The hollow stand of a rented robot needs its sheet-metal cabinet closed at the top, around the column that carries the robot. From the column's axis, the column is 220 mm square with 12 mm corners; the cabinet's walls measure 580 x 420 mm outside, with 5 mm corners, centred at x −80, and the wall at +y is open over 500 mm for a door. A box bracket 80 mm long in x and 96 in y, with its two legs along x, stands at (−216, −98) and needs two 5 mm leads from below, 30 mm apart in x; an M32 hose gland with a nut 41 mm across flats goes at (170, 70), where the hose may tug with 50 N. Indoors, dusty; 200 a year.

The lid only has to bridge the cabinet and carry a few light fittings, so it is a flat laser-cut plate of 3 mm DC01 with no bends, welded to the wall tops and painted with the stand. Its outline repeats the cabinet's 580 x 420 mm and 5 mm corners, so no edge stands out to catch clothing.

The column's opening is 226 mm square. The 3 mm left on each side takes up the welding error between column and cabinet. It also lets dust in, and must be filled after painting with sealant over a foam cord.

The weakest strip lies over the door, between the opening and the edge: 97 mm wide and 500 long. A 50 N tug at its middle gives 50 × 500 / 4 / (97 × 3² / 6) = 43 MPa, which mild steel bears. It is no step to stand on.

A 32.5 mm hole takes the hose's gland. The leads come up between the bracket's legs through two 12.5 mm holes at (−231, −98) and (−201, −98), each with an M12 cable gland that seals round its lead and is fitted after painting. A single slot of 70 x 50 mm would stay under the bracket and pass both leads, but the bracket itself is open at both ends, so 30 cm² would lie open to dust.

CAD program (build123d, mm):

```python
"""Cabinet lid."""

from build123d import *

CABINET_X = -80
CABINET_LENGTH = 580
CABINET_DEPTH = 420
SHEET = 2
SHEET_BEND = 3
LID_W = 3
COLUMN = 220
COLUMN_CORNER = 12
HOSE_GLAND, GLAND_THREAD = (170, 70), 32
BOX_AT = (-216, -98)
BOX_GLAND_PITCH, LEAD_THREAD = 30, 12   # an M12 cable gland seals round each of the box's two leads

with BuildPart() as lid:
    with BuildSketch():
        with Locations((CABINET_X, 0)):
            RectangleRounded(CABINET_LENGTH, CABINET_DEPTH, SHEET_BEND + SHEET)
        RectangleRounded(COLUMN + 6, COLUMN + 6, COLUMN_CORNER, mode=Mode.SUBTRACT)
        with Locations(BOX_AT), GridLocations(BOX_GLAND_PITCH, 0, 2, 1):
            Circle(LEAD_THREAD / 2 + 0.25, mode=Mode.SUBTRACT)
        with Locations(HOSE_GLAND):
            Circle(GLAND_THREAD / 2 + 0.25, mode=Mode.SUBTRACT)
    extrude(amount=LID_W)

result = lid.part
```
